- Needed: 200,000 front covers a year for a drawing board, each with the carrying handle. A child's four fingers lift it with 50 N.
- Datum: board centre, from behind; Z runs back from the frame's face, to Z22 at the table.
- Frame's recess: floor Z6, waist X±111.5 (R260, Y19.5), chin Y−109.5 (R340). It runs out through the frame's rim at the top (Y107.5, R350) and, 112 wide, between the two lobes at the bottom (Y−109, hollow R620), both arcs at Z22. For the handle the frame is open right through to the back, from X±91.5 at Y72.5 upward, flaring 34°; only the lugs for the two upper screws cross it, from Z17.2 back, outside X±84 and up to Y87.
- Screws 2.6×8 from behind, seats Z17.2 at (±89,82.5), Z6 at (±14.5,−69) and (0,−96). Sills for hooks at ±20.2° on the chin, Z11.3.
- Panel 217×138, centre (0,3), front Z4; its 2 mm rim, front Z5.5, needs light pressure.
- Eraser: stem 4.55 wide, 36 long, travels 191 along Y−80; foot's front Z9.2 must be kept down. Magnet sweeps Y−55.5 to 61.5; parked arm begins at X±89.5.
- No 5 mm finger may enter beside the stem. Tools open straight.

The cover is moulded in ABS, 1.8 mm thick, so that handle and front are one piece.

The window is 172 x 112 mm: it hides the parked arm by 3.5 mm and stays 2.5 mm inside the magnet's sweep at top and bottom. A 1.2 mm rib presses the panel's rim by 0.04 mm. The stem's slot is 4.8 mm wide, and a 1 mm rail on each side ends 0.2 mm before the eraser's foot.

The handle is an arch 24 mm deep and open at the back, which keeps the wall even and the pull straight. Its opening is 90 mm wide with four finger scallops. Each upper boss is 17 mm tall; a 14 mm rib ties it to the arch, since alone it would see about 23 MPa at 25 N.

Two hooks are cut free from the side wall by slits. Their arms are 10.7 mm long and spring 0.7 mm, about 1.7% strain, once at assembly.

The part in FreeCAD (millimetres):

```python
"""Bezel."""

import math
import FreeCAD as App
import Part
from FreeCAD import Vector

wall, rib, thin, play = 1.8, 1.5, 1.2, 0.3
slope, rib_slope, skirt_slope = 1, 0.6, 1                    # draft angles
depth = 22                                                   # rim of the skirt and of the handle
ledge = 6                                                    # floor of the bezel's recess, on which the screen lies
rib_top = 19
bezel_front = -2
crown_y, crown_r = 107.5, 350
flank_x = 150
instep_y, instep_r = -109, 620
edge_r, soft_r = 2.4, 0.8                                    # rounds on the front edges
waist_x, waist_y, waist_r = 111.5, 19.5, 260
chin_y, chin_r, mouth_w, mouth_r, tip_r = -109.5, 340, 112, 3, 5
notch_x = 91.5
notch_angle = 34
tray_top = 72.5
bar_y = -69
track_low_w = 209
stroke = 191
knob_y = -80
pilot_d = 2.1
boss_d = 5.4
lug_screws = [(-89, 82.5), (89, 82.5)]
ledge_screws = [(-14.5, bar_y), (14.5, bar_y), (0, -96)]
hook_angle = 20.2
hook_w = 10
guard_top = 14.5
hook_root = 0.8
barb_z = 11.5
barb = 0.7
sill_in = 0.2
slit = 1.4
grip_w, grip_h, grip_y, cusp_r = 90, 14, 85, 4
scallops = [(8.3, 86.3, 12.7), (22.5, 84.7, 12.2)]           # centre and radius, right half
boss_rib_l, end_wall_l, end_wall_at = 14.2, 20, (notch_x + 0.5, tray_top + 4)
grip_ribs = [((-32, 94), (-34, 106.7)), ((0, 97.8), (0, 108.3)), ((37, 93), (40, 106))]
screen_w = 217
screen_h = 138
screen_y = 3
screen_t = 2
screen_rim_t = 0.5
rim_squeeze = 0.04
window_w, window_h, window_r, window_slope = 172, 112, 8, 20
slot_w = 4.8
keeper_t = 1
foot_gap = 0.5
float_gap = 0.2
foot_front = 9.2
guide_l = 36


def lean(height, angle=slope):
    return height * math.tan(math.radians(angle))


def outline(rounds, grow, z):
    """A wire that runs counter-clockwise along arcs (x, y, radius), with straights between arcs that don't touch.

    A negative radius makes a hollow.
    """
    joints = []                                          # direction of the outward normal, length of the straight
    for (xa, ya, ra), (xb, yb, rb) in zip(rounds, rounds[1:] + rounds[:1]):
        dx, dy = xb - xa, yb - ya
        run = math.sqrt(max(dx**2 + dy**2 - (ra - rb) ** 2, 0))
        if run < 0.001:
            run = 0
        joints.append((math.atan2(dy, dx) - math.atan2(run, ra - rb), run))

    arcs = []
    start = joints[-1][0]
    for (x, y, r), (end, run) in zip(rounds, joints):
        sweep = (end - start) % math.copysign(2 * math.pi, r)
        arcs.append([
            Vector(x + (r + grow) * math.cos(a), y + (r + grow) * math.sin(a), z)
            for a in (start, start + sweep / 2, end)
        ])
        start = end

    edges = []
    for arc, next_arc, (end, run) in zip(arcs, arcs[1:] + arcs[:1], joints):
        edges.append(Part.Arc(*arc).toShape())
        if run:
            edges.append(Part.LineSegment(arc[2], next_arc[0]).toShape())
    return Part.Wire(edges)


def flared(rounds, z0, grow0, z1, grow1):
    """A drafted body, whose outline is grown by grow0 at z0 and by grow1 at z1."""
    return Part.makeLoft([outline(rounds, grow0, z0), outline(rounds, grow1, z1)], True, True)


def corner(a, b, r):
    """The arc of radius r that rounds the corner between arcs a and b."""
    (xa, ya, ra), (xb, yb, rb) = a, b
    dx, dy = xb - xa, yb - ya
    gap = math.hypot(dx, dy)
    along = ((ra - r) ** 2 - (rb - r) ** 2 + gap**2) / (2 * gap)
    across = math.sqrt((ra - r) ** 2 - along**2)
    return (xa + (along * dx + across * dy) / gap, ya + (along * dy - across * dx) / gap, r)


def mirrored(rounds):
    return [(-x, y, r) for x, y, r in reversed(rounds)]


def flat_sided(foot, top):
    """A solid between two polygons with parallel sides."""
    faces = [Part.Face(Part.makePolygon(points + points[:1])) for points in (foot, top)]
    for a, b, c, d in zip(foot, foot[1:] + foot[:1], top[1:] + top[:1], top):
        faces.append(Part.Face(Part.makePolygon([a, b, c, d, a])))
    return Part.Solid(Part.Shell(faces))


def block(length, width, z0, z1, angle):
    """A block round the Z axis, with its full size at z0 and drafted towards z1."""
    ends = []
    for z in (z0, z1):
        inset = lean(abs(z - z0), angle)
        x, y = length / 2 - inset, width / 2 - inset
        ends.append([Vector(-x, -y, z), Vector(x, -y, z), Vector(x, y, z), Vector(-x, y, z)])
    return flat_sided(*ends)


def web(a, b, z0, z1, thick=rib):
    """A drafted rib from point a to point b."""
    (ax, ay), (bx, by) = a, b
    return (
        block(math.dist(a, b), thick, z0, z1, rib_slope)
        .rotated(Vector(0, 0, 0), Vector(0, 0, 1), math.degrees(math.atan2(by - ay, bx - ax)))
        .translated(Vector((ax + bx) / 2, (ay + by) / 2, 0))
    )


def pilot(x, y, z0, z1, d=pilot_d):
    """A cored hole for a screw, with its mouth at z0."""
    return Part.makeCone(d / 2 - lean(z0 - z1, rib_slope), d / 2, z0 - z1, Vector(x, y, z1))


def rounded(x, y, width, height, r):
    dx, dy = width / 2 - r, height / 2 - r
    return [(x + dx, y - dy, r), (x + dx, y + dy, r), (x - dx, y + dy, r), (x - dx, y - dy, r)]


def grip_outline():
    """The hand opening with its finger scallops."""
    inner, outer = scallops
    foot_y = grip_y + grip_h / 2 + cusp_r
    foot_x = outer[0] + math.sqrt((outer[2] + cusp_r) ** 2 - (foot_y - outer[1]) ** 2)
    right = [
        ((grip_w - grip_h) / 2, grip_y, grip_h / 2),
        (foot_x, foot_y, -cusp_r),
        outer,
        corner(outer, inner, -cusp_r),
        inner,
    ]
    return [*right, corner(inner, (-inner[0], inner[1], inner[2]), -cusp_r), *mirrored(right)]


def bezel_outline():
    crown = (0, crown_y - crown_r, crown_r + wall + play)
    instep = (0, instep_y - instep_r, -instep_r)
    chin = (0, chin_y + chin_r, chin_r - play)
    waist = (waist_x + waist_r, waist_y, -waist_r - play)
    # the mouth between the lobes
    lip_x = mouth_w / 2 - play - mouth_r
    lip_y = instep[1] + math.sqrt((instep_r + mouth_r) ** 2 - lip_x**2)
    hollow_x = mouth_w / 2 + mouth_r
    hollow_y = chin[1] - math.sqrt((chin_r + mouth_r) ** 2 - hollow_x**2)
    right = [
        (lip_x, lip_y, mouth_r),
        (hollow_x, hollow_y, -mouth_r - play),
        chin,
        corner(chin, waist, tip_r - play),
        waist,
        corner(waist, crown, tip_r),
    ]
    return [instep, *right, crown, *mirrored(right)]


def at_hook(shape, side):
    """Moves a shape from the origin to the hook on the given side."""
    return shape.translated(Vector(0, chin_y, 0)).rotated(
        Vector(0, chin_y + chin_r, 0), Vector(0, 0, 1), side * hook_angle
    )


def bezel_openings(grow):
    """Hand opening, window and the knob's slot; with grow, the walls round them."""
    window_lip = ledge - screen_t - play
    grip = flared(grip_outline(), bezel_front, grow + lean(depth - bezel_front, skirt_slope), depth, grow)
    flare = lean(window_lip - bezel_front, window_slope)
    window = flared(
        rounded(0, screen_y, window_w, window_h, window_r), bezel_front, grow + flare, window_lip, grow
    )
    slot_top = ledge - play
    slot = flared(
        rounded(0, knob_y, stroke + guide_l + 2, slot_w, 1),
        bezel_front, grow, slot_top, grow - lean(slot_top - bezel_front, rib_slope),
    )
    return grip.fuse([window, slot])


def front_loops(body):
    """The front face's wires: slot, window, hand opening and outer edge."""
    front = min(body.Faces, key=lambda f: f.CenterOfMass.z)
    return sorted(front.Wires, key=lambda w: w.BoundBox.YMax)


def round_front(body, r):
    """Rounds the front's outer edge and the edge of the hand opening."""
    slot, window, grip, outer = front_loops(body)
    return body.makeFillet(r, outer.Edges + grip.Edges)


def bezel_blank():
    """The bezel's outer body, at the handle's full depth."""
    blank = flared(
        bezel_outline(), bezel_front, -lean(depth - bezel_front, skirt_slope), depth, 0
    ).cut(bezel_openings(0))
    blank = round_front(blank, edge_r)
    slot, window = front_loops(blank)[:2]
    return blank.makeFillet(soft_r, slot.Edges + window.Edges)


def hook_zone(top):
    return block(hook_w, hook_w, ledge, top, slope)


def notch_zone():
    """Where the handle stands back beyond the ledge, through the frame's notch."""
    ends = []
    for z in (ledge, depth):
        gap = 2 * play + lean(z - ledge)
        near_y, far_y = tray_top + gap, tray_top + 50 - gap
        near, far = [
            notch_x + lean(y - tray_top, notch_angle) - gap / math.cos(math.radians(notch_angle))
            for y in (near_y, far_y)
        ]
        ends.append([Vector(-near, near_y, z), Vector(near, near_y, z), Vector(far, far_y, z), Vector(-far, far_y, z)])
    return flat_sided(*ends)


def hook_head():
    tip, heel = sill_in - barb, play + wall
    profile = [(tip, barb_z), (heel, barb_z), (heel - 0.1, guard_top), (heel - 1.1, guard_top), (tip + 0.02, barb_z + 0.5)]
    points = [Vector(-hook_w, y, z) for y, z in profile]
    head = Part.Face(Part.makePolygon(points + points[:1])).extrude(Vector(2 * hook_w, 0, 0))
    return head.common(hook_zone(guard_top))


inside, under_lug = bezel_front + wall, rib_top - wall
room = flared(
    bezel_outline(), inside, -wall - lean(depth - inside, skirt_slope), depth, -wall
).cut(bezel_openings(wall))
room = round_front(room, edge_r - wall)

behind = Part.makeBox(
    4 * flank_x, 4 * crown_y, depth, Vector(-2 * flank_x, -2 * crown_y, ledge)
).cut(notch_zone())
for hook in (-1, 1):
    behind = behind.cut(at_hook(hook_zone(barb_z), hook))

bezel = bezel_blank().cut(room).cut(behind)

for hook in (-1, 1):
    for side in (-1, 1):                                 # slits free each hook's arm from the wall
        gap = block(slit, 2 * wall, ledge, hook_root, slope).translated(
            Vector(side * (hook_w + slit) / 2, wall, 0)
        )
        bezel = bezel.cut(at_hook(gap, hook))
    bezel = bezel.fuse(at_hook(hook_head(), hook))

for a, b in grip_ribs:
    bezel = bezel.fuse(web(a, b, inside, depth - 1))

# a rib from each boss to the arch, and the arch's end walls
for side, (x, y) in zip((-1, 1), lug_screws):
    bezel = bezel.fuse(web((x, y), (x, y + boss_rib_l), inside, under_lug - play))
    start = (side * end_wall_at[0], end_wall_at[1])
    end = (
        start[0] + side * end_wall_l * math.sin(math.radians(notch_angle)),
        start[1] + end_wall_l * math.cos(math.radians(notch_angle)),
    )
    bezel = bezel.fuse(web(start, end, inside, under_lug - play))

for z, places in ((ledge, ledge_screws), (under_lug, lug_screws)):
    for x, y in places:
        boss = Part.makeCone(
            boss_d / 2 + lean(z - inside, rib_slope), boss_d / 2, z - inside, Vector(x, y, inside)
        )
        bezel = bezel.fuse(boss).cut(pilot(x, y, z, inside - 0.6))

# rib that presses the screen's rim onto the ledge
clamp_top = ledge - screen_rim_t + rim_squeeze
clamp_lean = lean(clamp_top - inside, rib_slope)
screen = rounded(0, screen_y, screen_w, screen_h, 3)
clamp = flared(screen, inside, -play, clamp_top, -play - clamp_lean).cut(
    flared(screen, inside, -play - thin, clamp_top, -play - thin + clamp_lean)
)
bezel = bezel.fuse(clamp)

# a rail each side of the slot keeps the slider's foot down
x = track_low_w / 2 - wall - foot_gap
for side in (-1, 1):
    y = knob_y + side * (slot_w + keeper_t) / 2
    bezel = bezel.fuse(web((-x, y), (x, y), ledge - play, foot_front - float_gap, keeper_t))

result = bezel.removeSplitter()
Part.show(result)
```
